Two battery packs ride in the floor of a small outdoor vehicle, and each needs a hold-down that a student can take off.

- Pack: 69 × 43 × 43 high, 0.3 kg, with 2 mm foam pads on all six sides, to be squeezed to 1.4. The side pads cover heights 18.4 to 36.4 above the floor.
- Floor: two M3 studs, 44 either side of the pack's centre along its length.
- A thermal switch on one long side reaches up to 17.2 above the floor and must stay free.
- The top must offer an M3 fixing at its centre for a fuse holder or cable clip.
- Hold the pack in every direction, with ten times its weight (30 N) for knocks.
- Damp is possible. Two a year.

With 1.4 of foam all round, the space inside has to be 71.8 × 45.8 × 45.8 high. I cut a cross from 1 mm stainless 304 and fold it: one arm makes a hat over the pack's length, the other an ear down each long side. It needs no welding or tooling.

The hat's strip is 20 wide, and its 13 mm feet take the floor studs in 3.4 holes. The ears are 30 wide, as long as a foam pad, and end 18.3 above the floor. They back the side pads fully and stop 1.1 above the thermal switch.

For a 30 N knock upward, the top pads pass 15 N each at 17 from the centre. The moment there is 15 × 18.9 = 284 N mm, and a 20 × 1 section sees 85 MPa, well below yield. A 3 mm hole in the top takes a clinch stud for the fuse holder or clip.

CAD program (CadQuery, mm):

```python
"""Battery strap. A hat over the pack, with an ear down each side and a hole on top for a stud."""

import cadquery as cq

CLEAR = {2: 2.4, 3: 3.4, 4: 4.5}
SHEET, FOLD = 1.0, 1.0  # stainless sheet, inside bend radius
STUD_HOLE = 3.0
PACK = (69, 43, 43)
STRAP_W, STRAP_FOOT, STRAP_STUD, STRAP_EAR = 20, 13, 44, 28
FOAM = (30, 18, 2)
FOAM_GAP = 1.4

STRAP_SPAN, STRAP_EAR_SPAN, STRAP_H = (size + 2 * FOAM_GAP for size in PACK)
STRAP_EAR_W = FOAM[0]

m, x, y, top = SHEET / 2, STRAP_SPAN / 2 + SHEET / 2, STRAP_EAR_SPAN / 2 + SHEET / 2, STRAP_H + SHEET / 2

hat = (
    cq.Workplane("XZ")
    .polyline([
        (-x - STRAP_FOOT, 0), (-x + m, 0), (-x + m, STRAP_H),
        (x - m, STRAP_H), (x - m, 0), (x + STRAP_FOOT, 0),
        (x + STRAP_FOOT, SHEET), (x + m, SHEET), (x + m, top + m),
        (-x - m, top + m), (-x - m, SHEET), (-x - STRAP_FOOT, SHEET),
    ])
    .close()
    .extrude(STRAP_W / 2, both=True)
    # inside of the bends, then outside
    .edges("|Y")
    .edges(cq.selectors.BoxSelector((-x - SHEET, -1, m), (x + SHEET, 1, top)))
    .fillet(FOLD)
    .edges("(|Y and (<Z or >Z)) exc (<X or >X)")
    .fillet(FOLD + SHEET)
)

ears = (
    cq.Workplane("YZ")
    .polyline([
        (-y - m, top - STRAP_EAR), (-y + m, top - STRAP_EAR), (-y + m, STRAP_H),
        (y - m, STRAP_H), (y - m, top - STRAP_EAR), (y + m, top - STRAP_EAR),
        (y + m, top + m), (-y - m, top + m),
    ])
    .close()
    .extrude(STRAP_EAR_W / 2, both=True)
    .edges("|X")
    .edges(cq.selectors.BoxSelector((-1, -y, STRAP_H - m), (1, y, top)))
    .fillet(FOLD)
    .edges("|X and >Z")
    .fillet(FOLD + SHEET)
)

foot_holes = (
    cq.Workplane("XY")
    .pushPoints([(-STRAP_STUD, 0), (STRAP_STUD, 0)])
    .circle(CLEAR[3] / 2)
    .extrude(SHEET)
)
stud_hole = cq.Workplane("XY", origin=(0, 0, STRAP_H)).circle(STUD_HOLE / 2).extrude(SHEET)

result = hat.union(ears).cut(foot_holes).cut(stud_hole)
```
